- Turns the worm shaft of a small rotary table by hand, by its rim or by two crank pins. A cut needs at least 0.87 N m at the shaft, with no more than 50 N at a pin.
- Datum: the hub's inner end, which is drawn against a ring on the shaft; distances run outward.
- Shaft: 8 mm, ends at 16.5 mm. Key 2 x 2 x 8 mm, centred at 4.5 mm, standing 0.8 mm out of the shaft.
- End screw: M4 with 7 x 4 mm head, on a washer 12 mm across and 1.6 mm thick.
- Dial: 13 mm bore, outer face at 3 mm, 39 mm across. A spring presses it outward against the handwheel; fingers must reach its edge.
- Crank pins: 6 mm tenons, 7.5 mm long, pressed in.
- Room: the shaft's axis comes down to 35.5 mm above the mill's table.
- Chips and oil; 2,000 a year.

Hand force and the mill's table set the size. The pins sit at 24 mm, where 0.87 N m takes 36 N. The 60 mm rim clears the mill's table by 5.5 mm.

It is turned in one piece from free-cutting steel, then broached and blackened.

- **Rim:** 12.5 mm wide and diamond-knurled for grip. The pin holes are 9 mm deep, so the 7.5 mm tenons never bottom.
- **Hub:** a 12.96 mm pilot, 3 mm long, centres the dial, and the 36 mm face behind it takes the spring's push. That neck holds the rim 8.5 mm away from the dial, which leaves room for fingertips.
- **Recess:** 13 mm across and 7 mm deep, it sinks the end screw's head 1.4 mm below the face. Its floor lies 0.5 mm beyond the shaft's end, so the screw clamps the hub.
- **Keyway:** it runs right through, so a broach can pass. With 50 N at a pin the key sees 1.2 N m / 4 mm = 300 N.

CAD program (build123d, mm):

```python
"""Handwheel. Its axis is z, which runs outward; the hub's inner end, the brief's datum, lies at z = 76.5 (PILOT_AT)."""

from math import cos, radians, sin, tan
from build123d import *

RUN = 0.04  # play of a running fit, off the shaft
EDGE, LEAD_IN = 0.5, 0.8
THREAD_TO = 74.5
SEAT_D = 8
SPRING_SEAT_T = 2
PILOT_D = 13
PILOT_AT = THREAD_TO + SPRING_SEAT_T
KEY_W = 2
KEY_RISE = 1
DIAL_D = 36
DIAL_TO = 79.5
GRIP_D, GRIP_FROM, GRIP_TO = 60, 88, 100.5
KNURL_ANGLE = 120  # diamond knurls: diameter, from, to, starts, rows
GRIP_KNURL = (GRIP_D, GRIP_FROM, GRIP_TO, 90, 5)
RECESS_D = 13
RECESS_AT = 93.5
CRANK_R = 24
TENON_D = 6
TENON_HOLE = 9


def polar(r, angle):
    return r * cos(radians(angle)), r * sin(radians(angle))


def chamfered(corners):
    """The (diameter, z) points of a profile; a third number on a corner chamfers it."""
    places, points = [Vector(c[0] / 2, c[1]) for c in corners], []
    for i, (corner, place) in enumerate(zip(corners, places)):
        neighbours = places[i - 1], places[(i + 1) % len(places)]
        points += [place + (n - place).normalized() * corner[2] for n in neighbours] if len(corner) > 2 else [place]
    return [(2 * p.X, p.Y) for p in points]


def section(*corners):
    """The half section of a round piece."""
    with BuildSketch(Plane.XZ, mode=Mode.PRIVATE) as half:
        Polygon(*[(d / 2, z) for d, z in chamfered(corners)], align=None)
    return half.sketch


def drilled(d, depth, tap=0, thread=0):
    """What a 118 degree drill, and a tap after it, take away below z = 0."""
    mouth = [(tap, 0), (tap, -thread), (d, -thread)] if tap else [(d, 0)]
    with BuildPart(mode=Mode.PRIVATE) as hole:
        revolve(section((0, 0), *mouth, (d, -depth), (0, -depth - 0.3 * d)))
    return hole.part


def knurl(d, z0, z1, starts, rows):
    """What a diamond knurl takes from a drum: all but its pyramids."""
    step = (z1 - z0) / rows / 2
    radii, around = (d / 2 - step / tan(radians(KNURL_ANGLE / 2)), d / 2 - 0.02), range(2 * starts)
    grid = [[(*polar(radii[(i + j) % 2], 180 * i / starts), z0 + j * step) for i in around] for j in range(2 * rows + 1)]
    facets = [grid[0], grid[-1]]
    for j, (low, high) in enumerate(zip(grid, grid[1:])):
        for i in around:
            a, b, c, e = low[i - 1], low[i], high[i], high[i - 1]
            facets += [(a, b, c), (a, c, e)] if (i + j) % 2 else [(a, b, e), (b, c, e)]
    return Solid.make_cylinder(d, z1 - z0, Plane.XY.offset(z0)) - Solid(Shell([Face(Wire.make_polygon(f)) for f in facets]))


HANDWHEEL_HUB = [(0, PILOT_AT), (PILOT_D - RUN, PILOT_AT, 0.2), (PILOT_D - RUN, DIAL_TO), (DIAL_D, DIAL_TO, EDGE), (DIAL_D, GRIP_FROM, EDGE),
                 (GRIP_D, GRIP_FROM, LEAD_IN)]

with BuildPart() as wheel:
    revolve(section(*HANDWHEEL_HUB, (GRIP_D, GRIP_TO, LEAD_IN), (0, GRIP_TO)))
    with Locations((0, 0, GRIP_TO)):
        CounterBoreHole(SEAT_D / 2, RECESS_D / 2, GRIP_TO - RECESS_AT)
        Box(SEAT_D / 2 + KEY_RISE, KEY_W, GRIP_TO - PILOT_AT, align=(Align.MIN, Align.CENTER, Align.MAX), mode=Mode.SUBTRACT)
        with PolarLocations(CRANK_R, 2):
            add(drilled(TENON_D, TENON_HOLE), mode=Mode.SUBTRACT)
    add(knurl(*GRIP_KNURL), mode=Mode.SUBTRACT)

result = wheel.part
```
